The servo needs a floor that backs up its motor, holds its circuit board and clamps its lead. In mm from the floor's middle, x toward the cable:

- Seam to the middle case at z = 7.9, 23 x 11.7; its lips, 0.45 thick and 0.6 high, hang down on the inner half of the wall, from x = -3.4 to 8.5 along the sides and over the middle 5.6 of the ends; 1.4 holes at (10.3, 4.6) and (-10.3, -4.6).
- Motor at x = -5.55: 10 across, 8 in x over flats, back at z = 2.1, a 4 mm boss 0.5 below that, solder tags at y = ±3.1.
- Board, 9.7 wide, underside at z = 7.1, x = -0.6 to 9.9; its two corners at the cable end are cut off at 45 degrees, 1.9 along each edge.
- A tongue of the case, 5.3 wide and 0.9 thick, comes down at the cable end to z = 3.4. Its jaw slopes at 45 degrees from there up to x = 10. Three 1.2 mm cores lie side by side under it; tugs must end here. The inner half of the tongue's thickness is 0.5 wider on each side, down to z = 4.3.
- Heads of 1.2 mm screws, 2.3 across and 1 high, bear upward at (10.3, -4.6), z = 3.2, and (-10.3, 4.6), z = 1.1; nothing may stand below z = 0.

Yearly need: 1,000,000. Coarse dust stays out.

The clamp decides this part. A 45 degree ramp lies parallel to the jaw at 1.0 mm, so it squeezes the 1.2 mm cores by 0.2, and two ridges bite 0.15 deeper. The ridges are steps that draw upward, and the notch for the tongue is open to the seam. So the cover moulds in PA6 between two plain mould halves, without a slide.

A ring on the floor ends 0.1 mm under the motor's back. It clears the 4 mm boss inside and the tags outside, and keeps the motor from being pushed out of its seat. The motor's round sides are let into the walls.

Four ribs end 0.1 mm under the board and lap about 0.6 mm under its edges. The corner recesses sink the screw heads above the floor, and pegs of 1.25 mm on the other diagonal locate the case. Toward the cable end the base rises by 2.5 mm, which gives the lead room to bend.

CAD program (CadQuery, mm):

```python
"""Bottom cover."""

import math
import cadquery as cq

CASE_L, CASE_W = 23, 11.7  # at the lower seam, the widest place
LOW_SEAM = 7.9
DRAFT = 0.5
CORNER_R, EDGE_R = 0.3, 0.15
WALL = 0.9
LIP_H, LIP_PLAY = 0.6, 0.06  # half-wall lips on both rims of the middle case
LIP_SIDE, LIP_END = 17, 5.6  # their lengths
LOW_LIP_FROM = -3.4  # the lower side lips stop short of the motor
POST_X, POST_Y, POST_R = 10.3, 4.6, 1.2  # corner posts behind the screw heads
SCREWS_AT = [(POST_X, -POST_Y), (-POST_X, POST_Y)]  # one diagonal has screws; the other two recesses are empty
PEGS_AT = [(x, -y) for x, y in SCREWS_AT]  # pegs locate the other diagonal
POST_HOLE, PEG_D, PEG_H = 1.4, 1.25, 1.5
RISE_FROM, RISE = 6.5, 2.5  # the base rises toward the cable end
NOTCH_Y = 3.35  # corner recesses for the screw heads
MOTOR_NOTCH_X, MOTOR_NOTCH_Z = -9.1, 1.1
CABLE_NOTCH_X, CABLE_NOTCH_Z = 8.9, 3.2
TONGUE_W, TONGUE_END, TONGUE_PLAY = 5.3, 3.4, 0.06
LEAD_D, LEAD_SLOT, LEAD_SLOPE = 1.2, 3.8, 45  # the lead leaves downward between tongue and ramp
LEAD_SQUEEZE, LEAD_BITE = 0.2, 0.15  # jaw and ramp clamp the lead over 1.8, and two ridges on the ramp bite deeper
RAMP_X = 8.4
RIDGES_X = (9.6, 10.2)
TONGUE_LIP, TONGUE_LIP_END = 0.5, 4.3  # lips behind the notch's edges keep the tongue from springing out
MOTOR_X = -5.55
END_FLOAT = 0.15
DECK_UNDER = 14.1
MOTOR_D = 10
MOTOR_FLATS = 8
MOTOR_L = 12
MOTOR_NOSE_D = 4
MOTOR_FLOAT = 0.1
MOTOR_END = DECK_UNDER - MOTOR_L
BOARD_W = 9.7
BOARD_T = 0.8
BOARD_RIBS_X = (1.6, 6.6)
BOARD_LAP = 0.65
BOARD_PLAY = 0.1
BOARD_Z = LOW_SEAM - BOARD_T


def tan(degrees):
    return math.tan(math.radians(degrees))


def lean(z):
    """How far draft has drawn the case's walls in at height z."""
    return abs(z - LOW_SEAM) * tan(DRAFT)


def case_outline(z):
    """The case's plan at height z."""
    inset = lean(z)
    plan = cq.Sketch().rect(CASE_L - 2 * inset, CASE_W - 2 * inset).vertices().fillet(CORNER_R - inset)
    return plan.moved(cq.Location(cq.Vector(0, 0, z)))


def room_block():
    """The room inside the shell, between the four corner posts."""
    depth, inset = LOW_SEAM - WALL, WALL + lean(WALL)
    block = (
        cq.Workplane("XY", origin=(0, 0, WALL))
        .rect(CASE_L - 2 * inset, CASE_W - 2 * inset)
        .workplane(offset=depth)
        .rect(CASE_L - 2 * WALL, CASE_W - 2 * WALL)
        .loft(ruled=True)
    )
    posts = (
        cq.Workplane("XY", origin=(0, 0, WALL))
        .rarray(2 * POST_X, 2 * POST_Y, 2, 2)
        .circle(POST_R + lean(WALL))
        .extrude(depth, taper=DRAFT)
    )
    return block.cut(posts)


def below_base(lift):
    """All that lies under the rising base once it is raised by lift."""
    slope = RISE / (CASE_L / 2 - RISE_FROM)
    return (
        cq.Workplane("XZ")
        .polyline([(RISE_FROM - lift / slope, 0), (CASE_L, 0), (CASE_L, lift + slope * (CASE_L - RISE_FROM))])
        .close()
        .extrude(CASE_W, both=True)
    )


def tongue_edge(x, under=0.0):
    """Height at x of the tongue's slanted end, or of a line that lies the distance under below it."""
    return TONGUE_END + (CASE_L / 2 - EDGE_R - x) * tan(LEAD_SLOPE) - under / math.cos(math.radians(LEAD_SLOPE))


def tongue_lips(play=0.0):
    """The lips on the inner half of the tongue's edges; with play, the rebates that take them."""
    length, width = WALL / 2 + 3 * play, TONGUE_W + 2 * (TONGUE_LIP + play)
    end = TONGUE_LIP_END - 2 * play
    return (
        cq.Workplane("XY", origin=(CASE_L / 2 - WALL / 2 + play - length / 2, 0, end))
        .rect(length - 2 * lean(end), width - 2 * lean(end))
        .workplane(offset=LOW_SEAM - end)
        .rect(length, width)
        .loft(ruled=True)
    )


def corner_notches(grow=0.0):
    """The bottom cover's four corner recesses; grown, the walls round them."""
    notches = cq.Workplane("XY")
    size = CASE_W / 2
    for x, height in (
        (CABLE_NOTCH_X - grow + size / 2, CABLE_NOTCH_Z + grow),
        (MOTOR_NOTCH_X + grow - size / 2, MOTOR_NOTCH_Z + grow),
    ):
        y = NOTCH_Y - grow + size / 2
        notches = notches.add(
            cq.Workplane("XY")
            .pushPoints([(x, y), (x, -y)])
            .rect(size, size)
            .extrude(height)
        )
    return notches.combine()


def board_ribs(height):
    """Ribs on the side walls that reach under the board's edges."""
    inner = BOARD_W / 2 - BOARD_LAP
    return (
        cq.Workplane("XY")
        .pushPoints([(x, side * (inner + WALL)) for x in BOARD_RIBS_X for side in (1, -1)])
        .rect(WALL, 2 * WALL)
        .extrude(height, taper=DRAFT)
    )


def bottom_cover_skin():
    skin = cq.Workplane("XY").placeSketch(case_outline(0), case_outline(LOW_SEAM)).loft(ruled=True)
    return skin.cut(below_base(0)).cut(corner_notches())


ledge = BOARD_Z - BOARD_PLAY
room = room_block().cut(below_base(WALL + 0.1)).cut(corner_notches(WALL))

# the motor's round sides run in the walls
motor = (
    cq.Workplane("XY", origin=(MOTOR_X, 0, MOTOR_END - 0.3))
    .circle(MOTOR_D / 2 + LIP_PLAY)
    .extrude(LOW_SEAM - MOTOR_END + 0.3, taper=-DRAFT)
    .intersect(
        cq.Workplane("XY", origin=(MOTOR_X, 0, 0))
        .box(MOTOR_FLATS / 2, CASE_W, LOW_SEAM, centered=(True, True, False))
    )
)
room = room.union(motor)

# ring that backs the motor up
pad = MOTOR_END - MOTOR_FLOAT - WALL
ring = (
    cq.Workplane("XY", origin=(MOTOR_X, 0, WALL))
    .circle(MOTOR_NOSE_D / 2 + 0.1 + WALL / 1.5)
    .circle(MOTOR_NOSE_D / 2 + 0.1)
    .extrude(pad)
)
room = room.cut(ring).cut(board_ribs(ledge))

# saddle between the corner recesses, for the lead's ramp
saddle = (
    cq.Workplane("XY", origin=((RAMP_X + CASE_L / 2) / 2, 0, 0))
    .rect(CASE_L / 2 - RAMP_X, 2 * NOTCH_Y)
    .extrude(CABLE_NOTCH_Z + WALL, taper=DRAFT)
)
room = room.cut(saddle).union(tongue_lips(LIP_PLAY))

# rebates for the lips of the middle case
lip_start, lip_end = LOW_LIP_FROM, LIP_SIDE / 2
side_rebates = (
    cq.Workplane("XY", origin=((lip_start + lip_end) / 2, 0, LOW_SEAM))
    .rect(lip_end - lip_start + 6 * LIP_PLAY, CASE_W - WALL + 2 * LIP_PLAY)
    .extrude(-LIP_H - END_FLOAT)
)
end_rebates = (
    cq.Workplane("XY", origin=(0, 0, LOW_SEAM))
    .rect(CASE_L - WALL + 2 * LIP_PLAY, LIP_END + 6 * LIP_PLAY)
    .extrude(-LIP_H - END_FLOAT)
)
room = room.union(side_rebates).union(end_rebates)

cover = bottom_cover_skin().cut(room)

# notch for the tongue, open to the seam
notch_from = TONGUE_END - 2 * TONGUE_PLAY
notch_top = TONGUE_W / 2 + TONGUE_PLAY - lean(TONGUE_END)
notch_bottom = notch_top - LOW_SEAM * tan(DRAFT)
notch = (
    cq.Workplane("YZ", origin=(CASE_L / 2, 0, 0))
    .polyline([
        (-notch_bottom, notch_from),
        (notch_bottom, notch_from),
        (notch_top, notch_from + LOW_SEAM),
        (-notch_top, notch_from + LOW_SEAM),
    ])
    .close()
    .extrude(-WALL - 2 * TONGUE_PLAY)
)
cover = cover.cut(notch)

# ramp on which the jaw grips the lead; its ridges are steps that draw upward
gap, step = LEAD_D - LEAD_SQUEEZE, LEAD_BITE / math.sin(math.radians(LEAD_SLOPE))
ridges = [(x + out, tongue_edge(x + down, gap)) for x in RIDGES_X for out, down in ((-step, -step), (0, -step), (0, 0))]
ramp = [(RAMP_X, tongue_edge(RAMP_X, gap)), *ridges, (CASE_L / 2, tongue_edge(CASE_L / 2, gap))]
lead_slot = (
    cq.Workplane("XZ")
    .polyline([*ramp, (CASE_L / 2, LOW_SEAM), (RAMP_X, LOW_SEAM)])
    .close()
    .extrude(LEAD_SLOT / 2, both=True)
)
lead_exit = (
    cq.Workplane("XY", origin=(CASE_L / 2 - WALL / 2, 0, 0))
    .box(WALL, LEAD_SLOT, LOW_SEAM, centered=(True, True, False))
)
cover = cover.cut(lead_slot.union(lead_exit))

screw_holes = cq.Workplane("XY").pushPoints(SCREWS_AT).circle(POST_HOLE / 2).extrude(LOW_SEAM)
pegs = cq.Workplane("XY", origin=(0, 0, LOW_SEAM)).pushPoints(PEGS_AT).circle(PEG_D / 2).extrude(PEG_H)
cover = cover.cut(screw_holes).union(pegs)
cover = cover.faces(">Z").edges().chamfer(0.2)

result = cover
```
